- Sliding head of a benchtop mortising machine; 3,000 a year, in wood dust.
- Datum: chisel axis x = y = 0; z = 0 at the underside, which lands on a depth stop round the +y column and a pin between the columns.
- Columns: 29.95 mm, at x −161, y ±38. The +y one has rack teeth on its +x side, module 2.5, 20 degrees.
- Motor: face at z 128, spigot 82 x 3 mm, four M5 screws on radius 53 at ±25 and ±120 degrees. Its 43 mm chuck hangs to z 43 and needs key access from both sides.
- Chisel bushing: 25 x 38 mm, its flange bearing upwards at z −41; an M8 screw locks the chisel at z −22. A guard clamps round a 40 mm diameter there.
- Pinion: 92.5 mm across, y 17 to 46, on a shaft at x −104.75, z 63. Journals 20 mm (−y) and 28 mm (+y), end faces y ±66.
- Gas spring stud: M8, x −166, y −65, z 80; 350 N up.
- Tool rack: two M5 screws, x −189, y ±27, z 75.
- Loads: 1,500 N up at the chisel; 2.3 kN at the pinion.

One body has to keep chisel, motor and column bores in line, and it needs walled rooms for pinion and chuck. A cored grey-iron sand casting does this with 5 mm walls. It is painted outside the machined seats.

The thrust acts 104.75 mm in front of the pinion's shaft, which holds the head down, and tips the head with 1,500 x 0.10475 = 157 Nm. I leave iron round the columns only at top and bottom, as guides about 24 mm long with their centres 100 mm apart. Each bore then carries about 0.8 kN, or 1.1 MPa. The rack's teeth also push the pinion, and the head with it, forwards with 2.3 x tan 20° = 0.84 kN. Half of that comes on top at the lower +y bore, which makes about 1.2 kN, or 1.7 MPa. The relief between them shortens the boring.

The gear room opens downwards, so the pinion goes in from below. The larger +y bearing lets the stepped shaft enter from that side.

The chuck chamber is 78 mm inside, with a 50 mm window on each side for the key. Below it, the turned nose takes the bushing and gives the guard its 40 mm seat. The lock screw's hole is countersunk, so no raised thread edge catches the guard as it slides past.

The model, in CadQuery:

```python
"""Head."""

from math import cos, radians, sin, tan
import cadquery as cq

FINE_DRAFT = 1
WALL = 5
BLEND = 3
STOCK = 2.5
COLUMN_X = -161
COLUMN_D = 30
COLUMN_Y = 38
COLUMNS = [(COLUMN_X, -COLUMN_Y), (COLUMN_X, COLUMN_Y)]
HEAD_Z, HEAD_H, HEAD_REAR, HEAD_STEP, CHAMBER_R, WINDOW_Z = 316, 124, -187, -49, 44, 62
HEAD_HALF, NECK_HALF, WINDOW_D = 62, 33, 50
FLANGE_R, FLANGE_Z, MOTOR_Z = 58, 115, 128
REGISTER_D, REGISTER_H, GUIDE_L, CHANNEL_HALF, STOP_FACE_Y = 82, 4, 25, 17, -28
MOTOR_BOLTS = [(53 * cos(radians(a)), 53 * sin(radians(a))) for a in (-120, -25, 25, 120)]
NOSE_D, NOSE_L, BELLY = 40, 41, 1.5
LOCK_Z = -22
GRUB_D = 8
GRUB_SINK = 10
DOOR_HOLES = [(-34, 49), (-34, 75)]  # tapped, and left empty
BOSS_Y, STUD_Y = 66, 65  # the seats of washer and ball stud stand proud to be faced
RACK_PAD_X = -189
RACK_Z = 49
RACK_SCREW_Y = 27
RACK_SCREW_Z = 26
GAS_X = -166
GAS_LOW = 25
GAS_L = 371
MODULE = 2.5
TEETH = 35
PITCH_R = MODULE * TEETH / 2
RACK_LINE = COLUMN_D / 2 - MODULE
SHAFT_X, SHAFT_Z = COLUMN_X + RACK_LINE + PITCH_R, 63
SHAFT_D = 20
JOURNAL_D = 28
BUSH_D = 25
RACK_H = 46
PX = (1, 0, 0)
PY = (0, 1, 0)
NY = (0, -1, 0)
PZ = (0, 0, 1)
NZ = (0, 0, -1)


def lean(height, angle=FINE_DRAFT):
    return height * tan(radians(angle))


def rod(at, way, d, length):
    return cq.Workplane(cq.Plane(origin=at, normal=way)).circle(d / 2).extrude(length)


def cone(at, way, d0, d1, length):
    return cq.Workplane(obj=cq.Solid.makeCone(d0 / 2, d1 / 2, length, cq.Vector(*at), cq.Vector(*way)))


def block(x0, x1, y0, y1, z0, z1):
    middle = ((x0 + x1) / 2, (y0 + y1) / 2, (z0 + z1) / 2)
    return cq.Workplane("XY", origin=middle).box(x1 - x0, y1 - y0, z1 - z0)


def slab(x0, x1, z0, z1, half, corner=0, blend=0):
    """A block that is drawn both ways from the parting y = 0, with its sizes at y = half."""
    grow = lean(half)
    body = (
        cq.Workplane("XZ", origin=((x0 + x1) / 2, 0, (z0 + z1) / 2))
        .rect(x1 - x0 + 2 * grow, z1 - z0 + 2 * grow)
        .workplane(offset=half)
        .rect(x1 - x0, z1 - z0)
        .loft(ruled=True)
    )
    if corner:
        body = body.edges("<Y").edges("<X").fillet(corner)

    def sharp(edge):
        """Leaves out the parting and the smooth borders of the rounded corner."""
        middle = edge.Center()
        smooth = corner and edge.BoundingBox().zlen > corner and middle.x < x0 + 2 * corner
        return middle.y < -1 and not smooth

    if blend:
        body = body.edges().filter(sharp).fillet(blend)
    return body.union(body.mirror("XZ"))


def drum(r, z0, z1, tail=0):
    """An upright round body whose ends have draft; tail runs its sides on to the rear."""
    profile = cq.Workplane("XY", origin=(0, 0, z0 - 5))
    if tail:
        profile = (
            profile.moveTo(0, -r)
            .threePointArc((r, 0), (0, r))
            .lineTo(-tail, r)
            .lineTo(-tail, -r)
            .close()
        )
    else:
        profile = profile.circle(r)
    return profile.extrude(z1 - z0 + 10).intersect(slab(-r - 9, r + 9, z0, z1, r + 0.5))


def head_core(prints=20):
    inner, front = HEAD_HALF - WALL, HEAD_STEP - WALL
    # gear room, open below, and chuck chamber, open above
    return (
        slab(COLUMN_X + 22, front, -prints, HEAD_H - WALL, inner, blend=BLEND)
        .union(slab(HEAD_REAR + 8, front - 5, -prints + 2, HEAD_H - WALL - 1, CHANNEL_HALF, blend=BLEND))
        .union(slab(HEAD_REAR + 7, front - 9, GUIDE_L, HEAD_H - GUIDE_L + 2, inner, 10, BLEND))
        .union(slab(front - 5, -20, 9, FLANGE_Z - 3, NECK_HALF - WALL, blend=BLEND))
        .union(drum(CHAMBER_R - WALL, 8, MOTOR_Z + prints))
        .cut(cone((SHAFT_X, -HEAD_HALF, SHAFT_Z), PY, 38, 34, 13))
        .cut(cone((SHAFT_X, HEAD_HALF, SHAFT_Z), NY, 46, 42, 13))
    )


def head_outside():
    box = (
        slab(HEAD_REAR, HEAD_STEP, -BELLY, HEAD_H, HEAD_HALF, 16)
        .edges("|Z")
        .filter(lambda e: abs(e.Center().x - HEAD_STEP) < 0.1)
        .fillet(3)
    )
    neck = (
        rod((0, 0, -5), PZ, 2 * CHAMBER_R, HEAD_H + 5)
        .union(block(HEAD_STEP, 0, -NECK_HALF, NECK_HALF, -5, HEAD_H))
        .union(block(HEAD_STEP - 5, HEAD_STEP, -CHAMBER_R, CHAMBER_R, -5, HEAD_H))
        .edges("|Z")
        .filter(lambda e: abs(abs(e.Center().y) - NECK_HALF) < 0.1)
        .fillet(2 * BLEND)
        .intersect(slab(HEAD_REAR, FLANGE_R, 0, FLANGE_Z + 3, CHAMBER_R + 0.5))
    )
    rise = BOSS_Y + STOCK - HEAD_HALF
    return (
        neck.union(box)
        .union(drum(FLANGE_R, FLANGE_Z, HEAD_H - 1, -HEAD_STEP + 5))
        .union(drum(FLANGE_R - 0.5, FLANGE_Z + 3, MOTOR_Z + STOCK - 0.5))
        .union(drum(NOSE_D / 2 + 2, -NOSE_L - STOCK, 3))
        .union(slab(RACK_PAD_X - STOCK, HEAD_REAR + 3, RACK_Z - 2, RACK_Z + RACK_H + 2, RACK_SCREW_Y + 7))
        .union(cone((SHAFT_X, -HEAD_HALF, SHAFT_Z), NY, 32, 30, rise))
        .union(cone((SHAFT_X, HEAD_HALF, SHAFT_Z), PY, 52, 40, rise))
        .union(cone((GAS_X, 3 - HEAD_HALF, GAS_LOW + GAS_L - HEAD_Z), NY, 18, 15, rise + 2))
    )


stud_z = GAS_LOW + GAS_L - HEAD_Z
head = (
    head_outside()
    .cut(head_core())
    .cut(rod((0, 0, MOTOR_Z), PZ, 2 * FLANGE_R + 10, 10))
    .cut(rod((0, 0, MOTOR_Z), NZ, REGISTER_D, REGISTER_H))
)
for x, y in MOTOR_BOLTS:
    head = head.cut(rod((x, y, MOTOR_Z), NZ, 5.5, MOTOR_Z - FLANGE_Z + 3))
for x, y in COLUMNS:
    head = head.cut(rod((x, y, -5), PZ, COLUMN_D, HEAD_H + 10))
# lands on the depth collar or the stop pin
head = head.cut(block(HEAD_REAR - 5, COLUMN_X + 30, STOP_FACE_Y, HEAD_HALF + 5, -5, 0))
nose = (
    cq.Workplane("XZ")
    .polyline([
        (0, 12), (0, -NOSE_L - 5), (NOSE_D, -NOSE_L - 5), (NOSE_D, -2),
        (NOSE_D / 2, -2), (NOSE_D / 2, -NOSE_L), (BUSH_D / 2, -NOSE_L), (BUSH_D / 2, 12),
    ])
    .close()
    .revolve(360, (0, 0, 0), (0, 1, 0))
)
head = head.cut(nose).cut(rod((0, -FLANGE_R, WINDOW_Z), PY, WINDOW_D, 2 * FLANGE_R))
for way, d in ((NY, SHAFT_D), (PY, JOURNAL_D)):
    head = head.cut(rod((SHAFT_X, 0, SHAFT_Z), way, d, BOSS_Y))
    head = head.cut(rod((SHAFT_X, way[1] * BOSS_Y, SHAFT_Z), way, 56, 10))
head = (
    head.cut(rod((GAS_X, -STUD_Y, stud_z), NY, 30, 10))
    .cut(rod((GAS_X, -STUD_Y, stud_z), PY, 8, STUD_Y - COLUMN_Y - 10))
    .cut(rod((0, 0, LOCK_Z), NY, GRUB_D, NOSE_D))
    .cut(cone((0, -NOSE_D / 2, LOCK_Z), PY, GRUB_SINK, 0, GRUB_SINK / 2))
)
for x, z in DOOR_HOLES:
    head = head.cut(rod((x, -NECK_HALF - 1, z), PY, 4, 15))
head = head.cut(block(RACK_PAD_X - 10, RACK_PAD_X, -HEAD_HALF, HEAD_HALF, 0, HEAD_H))
for y in (-RACK_SCREW_Y, RACK_SCREW_Y):
    head = head.cut(rod((RACK_PAD_X, y, RACK_Z + RACK_SCREW_Z), PX, 5, 12))

result = head
```
